Behind an opening in the back of a palletizing robot's column, a counterweight moves and the main cable plug sits. The opening has to be closed in operation and opened for service.

- Opening: 300 mm wide, 330 mm high, corners of 40 mm radius, in a flat steel wall 8 mm thick.
- The wall is flat for 230 mm either side of the opening's middle, and for at least 60 mm above and below it.
- Keep out hands and bag dust; no load but a knock or a lean.
- One person takes it off with a hand tool, a few times a year.
- It should be easy to find on a grey machine.
- 120 a year.

Since the door is opened only a few times a year, hinges and a latch would earn nothing. A flat plate with screws is enough. It is laser cut from 3 mm S235, 420 × 400 mm, and weighs about 4 kg, so one person can hold it while taking out the screws.

It overlaps the opening by 60 mm at the sides and 35 mm above and below, and stays on the flat part of the wall. The wide side margins hold six 6.6 mm holes, three a side at 170 mm pitch, for M6 screws into threads in the 8 mm wall. They lie 30 mm outside the opening's edge. The corners have a 10 mm radius, so they don't catch hands. Yellow paint marks the door.

CAD program (FreeCAD, mm):

```python
"""Service door."""

import FreeCAD as App
import Part
from FreeCAD import Vector

DOOR_W = 420
DOOR_H = 400
DOOR_T = 3
DOOR_SCREWS = [(x, y) for x in (-180, 180) for y in (-170, 0, 170)]
CLEAR = {4: 4.5, 5: 5.5, 6: 6.6, 8: 9, 10: 11, 12: 13.5, 14: 15.5, 16: 17.5, 20: 22}


def holes(points, d, depth):
    return [Part.makeCylinder(d / 2, depth, Vector(x, y, 0)) for x, y in points]


door = Part.makeBox(DOOR_W, DOOR_H, DOOR_T, Vector(-DOOR_W / 2, -DOOR_H / 2, 0))
corners = [e for e in door.Edges if e.BoundBox.ZLength > DOOR_T / 2]
door = door.makeFillet(10, corners)
door = door.cut(holes(DOOR_SCREWS, CLEAR[6], DOOR_T))

result = door
Part.show(result)
```
